Two lever forks hang on this pin, which passes the pull of a gripper's piston rod, up to 121 N, to both of them while they slide and turn on it. Measured from the rod's axis, the forks lie from 0.15 to 1.4 mm on either side, with notches 2.54 mm wide, and the rod's two cheeks carry the pin in 2.52 mm holes from 1.6 mm out to the rod's skin at 2.98 mm. The rod slides in a closed 6 mm hole that the pin must not score, and no opening is left through which a fastener could be fitted later; it runs in grease, and 5,000 are needed a year.

The forks rub and roll on a small surface, so the pin is bearing steel, turned, hardened and ground to 2.5 mm.

It has no fastening. At 5.8 mm long it is shorter than the rod is thick, and the walls of the 6 mm hole shut it in. The ends are domed to a 2.9 mm radius, close to the hole's own curve, so a pin that drifts against the wall touches it with a smooth dome and has no corner to dig in.

The domes leave 1.02 mm of full diameter in each cheek: 60.5 / (1.02 × 2.5) = 24 MPa of bearing pressure. Bending between fork and cheek is about 60.5 × 1.33 / 1.53 = 53 MPa, which is low for this steel.

The part in CadQuery (millimetres):

```python
"""Cross pin. Origin: its middle."""

import math

import cadquery as cq

CROSS_PIN_D, CROSS_PIN_LENGTH = 2.5, 5.8  # a loose roller; its domed ends lie under the rod's skin

dome_r = CROSS_PIN_LENGTH / 2
half_angle = math.asin(CROSS_PIN_D / 2 / dome_r)
edge_z = dome_r * math.cos(half_angle)
mid_x, mid_z = dome_r * math.sin(half_angle / 2), dome_r * math.cos(half_angle / 2)

result = (
    cq.Workplane("XZ")
    .moveTo(0, -dome_r)
    .threePointArc((mid_x, -mid_z), (CROSS_PIN_D / 2, -edge_z))
    .lineTo(CROSS_PIN_D / 2, edge_z)
    .threePointArc((mid_x, mid_z), (0, dome_r))
    .close()
    .revolve(360, (0, 0), (0, 1))
)
```
